Three of these gears share the load in a scrubber's single-stage planetary gearbox, between a central sun and a fixed outer ring.

- Sun: 24 teeth, module 1, 20° pressure angle.
- Ring: 168 teeth, same module.
- Each planet's axis is 48 mm from the sun's.
- It turns on a drawn-cup needle bearing, 16 mm outside and 10 mm long, pressed into it.
- Between the thrust washer below and the pin head above there is 12.3 mm; some end float must remain.
- Tooth force at each mesh: 47 N running, 95 N at starting.
- The sun turns at 1,400 rpm; the box is packed with grease for life, 2,500 hours.
- Quantity: 4,500 a year.

The centre distance settles the teeth: 2 x 48 - 24 = 72 at module 1, which also fits the ring, as 24 + 2 x 72 = 168.

A face width of 12 mm covers the 10 mm bearing with 1 mm to spare at each end, and leaves 0.3 mm of end float. Strength is no issue. With a form factor of about 0.43, 95 N on a 12 mm tooth gives some 18 MPa.

Wear over 2,500 hours is what matters, so the gear is 16MnCr5, turned, hobbed and case-hardened. The teeth run straight through both faces, which gives the hob free run-out. They are thinned by 0.06 mm for backlash.

A drawn cup takes its roundness from its housing. The bore is therefore ground after hardening, to 15.985 mm, tight enough to hold the cup. The body stays a plain disc.

The model, in CadQuery:

```python
"""Planet."""

from math import acos, cos, degrees, pi, radians, sin, tan
import cadquery as cq

MODULE = 1
PLANET_TEETH = 72
BACKLASH = 0.06
GEAR_W = 12
CUP_SEAT = 15.985


def polar(r, angle):
    return r * cos(radians(angle)), r * sin(radians(angle))


def flank(teeth, tip, root, thin):
    """(radius, half angle) of an involute tooth, from root to tip."""
    pitch, pressure = MODULE * teeth / 2, radians(20)
    base = pitch * cos(pressure)
    rolls = [(r, acos(base / r)) for r in (root, (root + tip) / 2, tip)]
    return [(r, degrees((pi * MODULE / 2 - thin) / (2 * pitch) + tan(pressure) - pressure - tan(a) + a)) for r, a in rolls]


def gear(teeth, width, addendum=1, dedendum=1.25, thin=BACKLASH):
    tip, root = MODULE * (teeth / 2 + addendum), MODULE * (teeth / 2 - dedendum)
    side, step = flank(teeth, tip, root, thin), 360 / teeth
    profile = cq.Workplane("XY")
    for k in range(teeth):
        at = step * k
        rise, fall = [polar(r, at - a) for r, a in side], [polar(r, at + a) for r, a in side[::-1]]
        profile = profile.lineTo(*rise[0]) if k else profile.moveTo(*rise[0])
        profile = profile.threePointArc(*rise[1:]).lineTo(*fall[0]).threePointArc(*fall[1:])
    return profile.close().extrude(width)


result = gear(PLANET_TEETH, GEAR_W).faces(">Z").workplane(origin=(0, 0, GEAR_W)).hole(CUP_SEAT)
```
